We need the lower half of a freezer box that holds 100 self-standing tubes upright. Heights are from the bench, plan sizes from the box's centre.

- Tubes: ten by ten at 13 mm pitch, body 10 to 10.8 mm, up to 48 mm long. The lid's ceiling is at 50.4 mm.
- Lid: polycarbonate, 133 mm square outside, resting at 28.5 mm. Its skirt is 130.6 mm square inside, just above a flared mouth, and must be centred without grip. Two corners on one side are bevelled 4 mm; mid-side there, a rib 1 mm wide reaches in to 64.5 mm. Refuse the lid any other way round.
- Lid of the box below: a slot 38 × 2.5 mm along each side, centred at 61.5 mm.

Loads: 10 N sideways on a tube's top, 20 N on a wall at any height up to the rim, 15 N down on the rim. It sees -190 °C, neutral detergent, ethanol and 121 °C steam, and must drain, even full. 100,000 a year.

The lid is polycarbonate, so the base is too: they shrink together, and it stands the steam. At 100,000 a year it is one injection moulding, drafted 0.5 degrees.

The free room lies diagonally between tubes. There stand 81 cross-shaped posts, their fin tips 11.0 mm apart across a tube at the floor. A snag puts 10 × 48 / 18 = 27 N near a post's top, or 40 MPa at its root. Half posts on the 2.4 mm walls complete the outer places.

The floor's top is at 1.9 mm, leaving 48.5 mm for tubes. It has a 3 mm drain under each place and twelve between tubes.

Seven tabs, 5 mm high, centre the skirt with 0.2 mm play a side. The bevelled side has no middle tab, which frees the rib; turned wrongly, the rib lands on one. Four feet, 0.5 mm high, enter the slots below with 0.4 mm play. The sprue's stub under the middle post is spotted out, so the box stands on its feet.

The model, in build123d:

```python
"""Base."""

from math import radians, sqrt, tan
from build123d import *

SIDE = 133
PLACES, PITCH = 10, 13
BEVEL = 4  # two bevelled corners key the lid
CORNER_R, EDGE_R, INSIDE_R = 2.5, 1, 0.5
DRAFT = 0.5
STEEP_DRAFT = 3
RIM_Z, WALL = 28.5, 2.4  # the wall also steadies the outer tubes, up to the rim
FLOOR = 1.4
FOOT_H, FOOT_PLAY = 0.5, 0.4  # the feet stack in the slots of the lid below
DRAIN_D, ROOT_R = 3, 0.3
SPOT_D, SPOT_DEPTH = 3, 0.9  # a drill's point takes the sprue's stub out of the underside
FLOOR_Z = FOOT_H + FLOOR
PLACE_D = 11
POST_Z, FIN, FIN_R, LEAD_IN = 20.5, 1, 1.5, 0.6
HALF_POST_AT = 64
TAB_H, CORNER_TAB, TAB_LEAD_IN = 5, 11, 0.3
TAB_PLAY = 0.2  # the skirt clears the tabs, so the shut lid lies unstrained on the rim
SKIRT = 1.2
SLOT_L, SLOT_W, SLOT_AT = 38, 2.5, 61.5


def outline(inset=0):
    """The plan of base and lid, bevelled on the -x side."""
    with BuildSketch() as plan:
        Rectangle(SIDE - 2 * inset, SIDE - 2 * inset)
        chamfer(plan.vertices().group_by(Axis.X)[0], BEVEL - inset * (2 - sqrt(2)))
        fillet(plan.vertices(), max(CORNER_R - inset, EDGE_R))
    return plan.sketch


def drafted(plan, start, end, angle=DRAFT):
    """A plan extruded from one height to another, narrowing on the way (widening, at a negative angle)."""
    prisms = [Solid.extrude(face, (0, 0, end - start)) for face in plan.faces()]
    lean = angle if end > start else -angle
    return [Pos(Z=start) * p.draft(p.faces().filter_by(Plane.XY, reverse=True), Plane.XY, lean) for p in prisms]


def post(top, set_in=0):
    """A cross whose four chamfered fins point at the four tubes round it; set in from its crossing, it is smaller."""
    span = (PITCH - set_in) * sqrt(2) - PLACE_D - 2 * (top - FLOOR_Z) * tan(radians(DRAFT))
    with BuildSketch() as section:
        Rectangle(span, FIN, rotation=45)
        Rectangle(span, FIN, rotation=-45)
    with BuildPart() as cross:
        add(drafted(section.sketch, top, FLOOR_Z, -DRAFT))
        fillet(cross.edges().sort_by_distance((0, 0, top / 2))[:4], FIN_R)
        chamfer(cross.edges().group_by(Axis.Z)[-1].sort_by(lambda edge: edge.center().length)[-4:], LEAD_IN)
        with BuildSketch(Plane.XY.offset(FLOOR_Z)):  # its patch of floor
            Rectangle(span + FIN, span + FIN)
        extrude(amount=-FLOOR / 2)
        fillet(cross.faces().filter_by(Plane.XY).sort_by(Axis.Z)[1].inner_wires()[0].edges(), ROOT_R)
    return cross.part


spotted = True

tab_z, set_in = RIM_Z + TAB_H, PLACES * PITCH / 2 - HALF_POST_AT
with BuildSketch() as corner_tabs:  # flush with the inside of the wall
    with GridLocations(SIDE, SIDE, 2, 2):
        Rectangle(2 * CORNER_TAB, 2 * CORNER_TAB)
    add(outline(WALL), mode=Mode.SUBTRACT)
with BuildSketch() as feet:
    with PolarLocations(SLOT_AT, 4):
        SlotOverall(SLOT_L - 2 * FOOT_PLAY, SLOT_W - 2 * FOOT_PLAY, rotation=90)
with BuildSketch() as drains:
    with GridLocations(PITCH, PITCH, PLACES, PLACES):  # these also centre a conical tube's tip
        Circle(DRAIN_D / 2)
    with GridLocations(3 * PITCH, 4 * PITCH, 4, 3):  # these lie between tubes and stay open in a full box
        Circle(DRAIN_D / 2)
with BuildPart() as spigot:  # what the lid's skirt goes over
    extrude(outline(SKIRT + TAB_PLAY), RIM_Z)
    add(drafted(outline(SKIRT + TAB_PLAY), RIM_Z, tab_z))
    chamfer(spigot.edges().group_by(Axis.Z)[-1], TAB_LEAD_IN)
with BuildPart() as uprights:  # the walls carry half posts; on three sides the middle one rises as a tab
    add(drafted(corner_tabs.sketch, RIM_Z, tab_z))
    with PolarLocations(HALF_POST_AT, 3, start_angle=-90, angular_range=270):  # the keyed side has none
        add(post(tab_z, set_in))
    with PolarLocations(HALF_POST_AT, 4), GridLocations(0, PITCH, 1, PLACES - 1):
        add(post(POST_Z, set_in))
    add(spigot.part, mode=Mode.INTERSECT)
with BuildPart() as base:
    add(drafted(outline(), RIM_Z, FOOT_H))
    fillet(base.edges().group_by(Axis.Z)[0], EDGE_R)
    add(drafted(outline(WALL), RIM_Z, FLOOR_Z), mode=Mode.SUBTRACT)
    fillet(base.edges(Select.LAST).group_by(Axis.Z)[0], INSIDE_R)
    add(drafted(feet.sketch, FOOT_H, 0, STEEP_DRAFT))
    add(drafted(drains.sketch, FLOOR_Z, FOOT_H, -STEEP_DRAFT), mode=Mode.SUBTRACT)
    add(uprights.part)
    with GridLocations(PITCH, PITCH, PLACES - 1, PLACES - 1):
        add(post(POST_Z))
    if spotted:
        with Locations((0, 0, FOOT_H + SPOT_DEPTH / 2)):
            Cone(SPOT_D / 2, 0, SPOT_DEPTH, mode=Mode.SUBTRACT)

result = base.part
```
